Design the front fuselage of a 4.1 kg electric drone. It holds the battery and carries two small fixed foreplanes. 100 a year.

Datum: rear joint face, centreline, wing chord plane; x forward, z up, mm.
- Joint: a collar 83.8 × 85.8, centred at z −21, enters by 6. The hull is 124 wide there, from z −87 to 30.
- Tray, 3 thick, underside at z −24: 65 wide to x 181, then 48 wide to x 269. It slides in from behind.
- Battery on it: 0.82 kg, 160 × 65 × 36, front at x 211. It may swell by 4.5. A foam pad above is 6 thick when fitted.
- Satellite receiver on the tray: 50 across, 15 high, at x 241.
- Under the tray: a radio 48 × 26 × 10 at x 25, y −19, and the satellite receiver's lead.
- Foreplane roots at y ±60: 5 mm rods at x 147, z 0, inward to y 36; 5 mm pegs, 8 long, at x 185, z 2. Lift 6 N each.
- Right side, y −56.5, z −24: M10 button at x 23, bezel 34 × 19; M8 socket at x 59, bezel 27 × 15.
- Cooling air: 5 l/s, taken in here.
- Parachute opening throws the battery upward at 15 g. The drone then hangs and lands on its back.
- Length: 350 at most.

At 15 g the battery presses upward with 0.82 × 9.81 × 15 = 121 N. A 1.6 mm roof takes it through the pad, and a rib leads it to the crown. The landing presses harder on the same roof: from 5 m/s, say, stopped within 30 mm, the battery slows at 5² / (2 × 0.03) = 417 m/s² and bears on it with 342 N. The roof stands out 19 mm on each side of the rib, so half of that bends it with 171 × 9.6 / (130 × 1.6² / 6) = 30 MPa; sintered PA12 breaks near 45 MPa. Hard ground stops the drone in less, so a nose with a dummy battery must first be dropped on its back at the parachute's sinking speed. If the roof cracks, it must be 2.5 mm thick, with the added material on top. A tunnel 69 mm wide leaves 2 mm on each side of the pack, and its guides flare at the rear so that the pack finds its way in. The tray passes under them, narrow end first. A 2.4 mm frame at x 211 is the battery's front stop, with an opening for the tray's tongue and the receiver.

All this sits inside a closed, curved shell. Sintered PA12 makes shell, frames and tunnel in one piece without a mould. The skin is 1.1 mm thick and the nose ends at x 317.

The foreplane roots blend out of the hull and have sockets for rod and peg. The rod passes through a thickened frame. Button and socket get flat, recessed seats 2 mm thick. A scoop under the belly, 48 mm wide at its mouth, faces forward and leads the air in.

The model, in CadQuery:

```python
"""Nose section. Here x counts from the propeller spinner's base, so the rear joint face is at x = 665; y and z are the brief's."""

import math
import cadquery as cq


def sin(angle):
    return math.sin(math.radians(angle))


def cos(angle):
    return math.cos(math.radians(angle))


def tan(angle):
    return math.tan(math.radians(angle))


X, Z = cq.Vector(1, 0, 0), cq.Vector(0, 0, 1)
SIDES = (1, -1)  # left, right
ON = (True, True, False)
FAR = 150  # a cut that runs right out of a piece
GLUE_GAP = 0.2
SLIDE_GAP = 0.3
PLY = 3  # trays
WALL, SKIN = 1.1, 0.9
SHAFT_Z, KEEL = -16, -98
HULL = [(0, 27, 11, SHAFT_Z, -43, 0.5, 0.5), (25, 35, 15, -15, -55, 0.65, 0.55), (72, 50, 22, -12, -76, 0.95, 0.55),
        (124, 68, 26, -8, -96, 1.25, 0.42), (150, 72, 27, -5, KEEL, 1.35, 0.35), (230, 76, 28, 5, KEEL, 1.5, 0.32),
        (340, 75, 33, 13, KEEL, 1.3, 0.32), (440, 72, 37, 13, KEEL, 0.95, 0.32), (500, 69, 34, 6, KEEL, 0.7, 0.34),
        (560, 66, 29, -5, -95, 0.48, 0.37), (640, 63, 28, -8, -89, 0.42, 0.4), (700, 60, 36, -8, -83, 0.5, 0.42),
        (770, 56, 46, -6, -70, 0.55, 0.45), (825, 48, 50, -5, -48, 0.58, 0.5), (878, 40, 47, -4, -40, 0.55, 0.5),
        (920, 34, 33, -4, -37, 0.5, 0.5), (950, 32, 27, -5, -36, 0.5, 0.5)]
NOSE_X = 982
NOSE_JOINT = 665
FRAME = 1.6
PASSAGE = (-21, 84, 86, 12)  # z, width, height, radius
PEG_D = 5
PEG_LENGTH = 8
CANARD_ROOT = 60
CANARD_APEX = 910
CANARD_SWEEP = 28.5
CANARD_TRAIL = 745
CANARD_FOIL, CANARD_LIFT = ((0.11, 0.11, 0.08), (0.06, 0.06, 0.05)), (2, -5)  # nose, middle and tail weights above and below
CANARD_BLEND = [(30, 4), (40, 2.5), (50, 1.4), (CANARD_ROOT, 1)]  # y, and how much thicker the root is there
CANARD_ROD_X, CANARD_ROD_Y, CANARD_ROD_Z, CANARD_ROD_D, CANARD_ROD_LENGTH = 812, 36, 0, 5, 75  # one each side of the battery
CANARD_PEG_X, CANARD_PEG_Z = 850, 2
BATTERY = (160, 65, 36)
BATTERY_FRONT = 876
BATTERY_PLAY = 2
ROOF_PAD = (130, 40, 6)
NOSE_TRAY_Z = -24
NOSE_DECK = NOSE_TRAY_Z + PLY
NOSE_FRAMES, STOP_FRAME, CHANNEL = (740, CANARD_ROD_X), 2.4, (24, 8)
ROOF_X, ROOF_Z = (NOSE_FRAMES[0] + BATTERY_FRONT) / 2, NOSE_DECK + BATTERY[2] + ROOF_PAD[2]
GUIDE_FROM, GUIDE_Z, GUIDE_FLARE = 674, -9, 8
GNSS_HEIGHT = 15
SCOOP, SCOOP_TOP, SCOOP_R = [(738, 48, -91), (715, 48, -90), (675, 40, -80)], -60, 8  # x, width, floor
BUTTON, SOCKET = (688, 34, 19, 10, 0.75), (724, 27, 15, 8, 1)
PANEL_Z = -24
PANEL_Y = -56.5
PANEL_THICK = 2


def running(steps):
    """Running totals, from 0."""
    run = [0]
    for step in steps:
        run.append(run[-1] + step)
    return run


def step_at(run, s):
    """The index of the step in which a running total reaches s."""
    return min(sum(r <= s for r in run), len(run) - 1) - 1


def eased(rows, count):
    """Rows at even steps, on curves through the given ones that never overshoot."""
    steps = [math.hypot(b[0] - a[0], 2 * max(abs(v - u) for u, v in zip(a[1:5], b[1:5]))) for a, b in zip(rows, rows[1:])]
    rates = [[(v - u) / h for u, v in zip(a, b)] for a, b, h in zip(rows, rows[1:], steps)]
    slopes = [rates[0], *([2 * p * q / (p + q) if p * q > 0 else 0 for p, q in zip(a, b)] for a, b in zip(rates, rates[1:])), rates[-1]]
    run, out = running(steps), []
    for i in range(count):
        s = i * run[-1] / (count - 1)
        k = step_at(run, s)
        h, t = steps[k], (s - run[k]) / steps[k]
        out.append([(1 + 2 * t) * (1 - t) ** 2 * a + t * (1 - t) ** 2 * h * p + t * t * (3 - 2 * t) * b + t * t * (t - 1) * h * q
                    for a, b, p, q in zip(rows[k], rows[k + 1], slopes[k], slopes[k + 1])])
    return out


def hull_rows(wall=0):
    """The fuselage's rows with their domed nose; with a wall, those of the room inside."""
    x, half, top, mid, keel, crown, bilge = HULL[-1]
    dome = [(x + (NOSE_X - x) * sin(a), half * cos(a), mid + (top - mid) * cos(a), mid, mid + (keel - mid) * cos(a), crown, bilge)
            for a in (15, 30, 45, 60, 72, 83)]
    rows = eased(HULL + dome, 60)
    if not wall:
        return rows
    room = []
    for before, (x, half, top, mid, keel, crown, bilge), after in zip([rows[0], *rows], rows[:-1], rows[1:]):
        side, above, below = (wall * math.hypot(1, (after[i] - before[i]) / (after[0] - before[0])) for i in (1, 2, 4))
        chine = min(max(2 * crown - 1, 0), 1)
        room.append((x, half - side * (1 + chine / 4), top - above, mid - wall * chine, keel + below, crown, bilge))
    return room


def hull_section(x, half, top, mid, keel, crown, bilge):
    edges = []
    for high, power in ((top - mid, crown), (keel - mid, bilge)):
        fine = [cq.Vector(x, half * cos(a), mid + high * sin(a) ** (2 * power) * (a < 180)) for a in range(181)]
        run = running((b - a).Length for a, b in zip(fine, fine[1:]))

        def along(share):
            i = step_at(run, share * run[-1])
            return fine[i] + (fine[i + 1] - fine[i]) * ((share * run[-1] - run[i]) / (run[i + 1] - run[i]))

        ends = [(along(1 / 128) - along(0)) * 8, (along(1) - along(127 / 128)) * 8]
        edges.append(cq.Edge.makeSpline([along(k / 16) for k in range(17)], tangents=ends, parameters=list(range(17)), scale=False))
    return cq.Wire.assembleEdges(edges)


def stretch(start, end, wall=0):
    """A length of the fuselage: the outside, or with a wall the room in it."""
    hull = cq.Solid.makeLoft([hull_section(*row) for row in hull_rows(wall)])
    box = cq.Workplane(origin=(start, 0, 0)).box(end - start, 4 * FAR, 2 * FAR, centered=(False, True, True))
    return cq.Workplane(obj=hull).intersect(box)


def foil_height(weights, share):
    """An aerofoil's height over its chord line, in chords, at a share of the chord."""
    nose, middle, tail = weights
    return math.sqrt(share) * (1 - share) * (nose * (1 - share) ** 2 + 2 * middle * share * (1 - share) + tail * share ** 2)


def foil_side(front, back, y, weights, side, lift):
    """The upper or lower curve of a section, on the outside of the skin."""
    chord = front - SKIN - back

    def point(t):
        share = t * t
        z = side * chord * foil_height(weights, share) + lift[0] + (lift[1] - lift[0]) * share
        return cq.Vector(front - SKIN - chord * share, y, z)

    ways = [(point(k / 14 + 1e-4) - point(k / 14 - 1e-4)).normalized() for k in range(1, 14)]
    normals = [X, *(cq.Vector(way.z, 0, -way.x) * side for way in ways), Z * side]
    return cq.Edge.makeSpline([point(k / 14) + normal * SKIN for k, normal in enumerate(normals)], parameters=list(range(15)))


def canard_foil(y, thicker=1):
    shape = [[thicker * weight for weight in weights] for weights in CANARD_FOIL]
    front = CANARD_APEX - y * tan(CANARD_SWEEP)
    upper, lower = (foil_side(front, CANARD_TRAIL, y, weights, side, CANARD_LIFT) for weights, side in zip(shape, (1, -1)))
    return cq.Wire.assembleEdges([upper, lower, cq.Edge.makeLine(upper.endPoint(), lower.endPoint())])


def panel_seat(fitting, out=0):
    return cq.Workplane("XZ", origin=(fitting[0], PANEL_Y - out, PANEL_Z))


def battery_tunnel():
    """Frames, roof and flared guides that hold tray and battery; the front frame is the battery's stop."""
    half = BATTERY[1] / 2 + BATTERY_PLAY
    way = [(GUIDE_FROM, half + GUIDE_FLARE), (NOSE_FRAMES[0] - 5, half), (BATTERY_FRONT, half)]
    roof = cq.Workplane(origin=(ROOF_X, 0, ROOF_Z))
    front = cq.Workplane(origin=(BATTERY_FRONT, 0, NOSE_TRAY_Z))
    return (
        cq.Workplane()
        .pushPoints([(x, 0) for x in NOSE_FRAMES])
        .box(FRAME, FAR, 2 * FAR)
        .union(cq.Workplane(origin=(BATTERY_FRONT + STOP_FRAME / 2, 0, 0)).box(STOP_FRAME, FAR, FAR))
        .union(cq.Workplane(origin=((GUIDE_FROM + BATTERY_FRONT) / 2, 0, GUIDE_Z)).box(BATTERY_FRONT - GUIDE_FROM, FAR, WALL))
        # the roof, on which the battery lies in a landing, and its rib
        .union(roof.box(BATTERY_FRONT - NOSE_FRAMES[0], ROOF_PAD[1] + 2, FRAME, centered=ON))
        .union(roof.box(BATTERY_FRONT - NOSE_FRAMES[0], FRAME, FAR, centered=ON, combine=False))
        .union(cq.Workplane("XZ", origin=(CANARD_ROD_X, 0, CANARD_ROD_Z)).circle(CANARD_ROD_D / 2 + 2).extrude(FAR / 2, both=True))
        .cut(
            cq.Workplane(origin=(0, 0, NOSE_TRAY_Z))
            .polyline([(x, -y) for x, y in way] + way[::-1])
            .close()
            .extrude(ROOF_Z - NOSE_TRAY_Z)
        )
        # ways for the tray's tongue and the satellite receiver, and for the lead under the tray
        .cut(front.box(10, 2 * half, PLY + GNSS_HEIGHT + 4, centered=ON))
        .cut(cq.Workplane(origin=(BATTERY_FRONT, 0, NOSE_TRAY_Z - CHANNEL[1])).box(3 * FAR, *CHANNEL, centered=ON))
    )


def scoop(inset=0):
    sections = []
    for x, width, floor in SCOOP:
        section = (
            cq.Workplane("YZ", origin=(x, 0, (SCOOP_TOP + floor) / 2))
            .rect(width - 2 * inset, SCOOP_TOP - floor - 2 * inset)
            .val()
        )
        sections.append(section.fillet2D(SCOOP_R - inset, section.Vertices()))
    return cq.Workplane(obj=cq.Solid.makeLoft(sections))


room = stretch(NOSE_JOINT + FRAME, NOSE_X, WALL).cut(battery_tunnel())
for fitting in (BUTTON, SOCKET):
    room = room.cut(panel_seat(fitting, -PANEL_THICK).slot2D(fitting[1] + 3, fitting[2] + 3).extrude(12))

root = cq.Solid.makeLoft([canard_foil(y, thicker) for y, thicker in CANARD_BLEND])
passage_z, passage_width, passage_height, passage_radius = PASSAGE
passage = (
    cq.Workplane("YZ", origin=(NOSE_JOINT, 0, passage_z))
    .rect(passage_width, passage_height)
    .extrude(2 * FRAME)
    .edges("|X")
    .fillet(passage_radius)
)
nose = (
    stretch(NOSE_JOINT, NOSE_X + 1)
    .union(cq.Workplane(obj=root))
    .union(cq.Workplane(obj=root.mirror("XZ")))
    .union(scoop())
    .cut(room)
    .cut(scoop(WALL))
    .cut(passage)
)
for side in SIDES:
    nose = nose.cut(
        cq.Workplane("XZ", origin=(CANARD_ROD_X, side * CANARD_ROD_Y, CANARD_ROD_Z))
        .circle((CANARD_ROD_D + GLUE_GAP) / 2)
        .extrude(-side * CANARD_ROD_LENGTH)
    )
    nose = nose.cut(
        cq.Workplane("XZ", origin=(CANARD_PEG_X, side * CANARD_ROOT, CANARD_PEG_Z))
        .circle((PEG_D + GLUE_GAP) / 2)
        .extrude(PEG_LENGTH + 0.5, both=True)
    )
for fitting in (BUTTON, SOCKET):
    nose = nose.cut(panel_seat(fitting).slot2D(fitting[1] + GLUE_GAP, fitting[2] + GLUE_GAP).extrude(12))
    nose = nose.cut(panel_seat(fitting).circle((fitting[3] + SLIDE_GAP) / 2).extrude(1.5 * PANEL_THICK, both=True))

result = nose
```
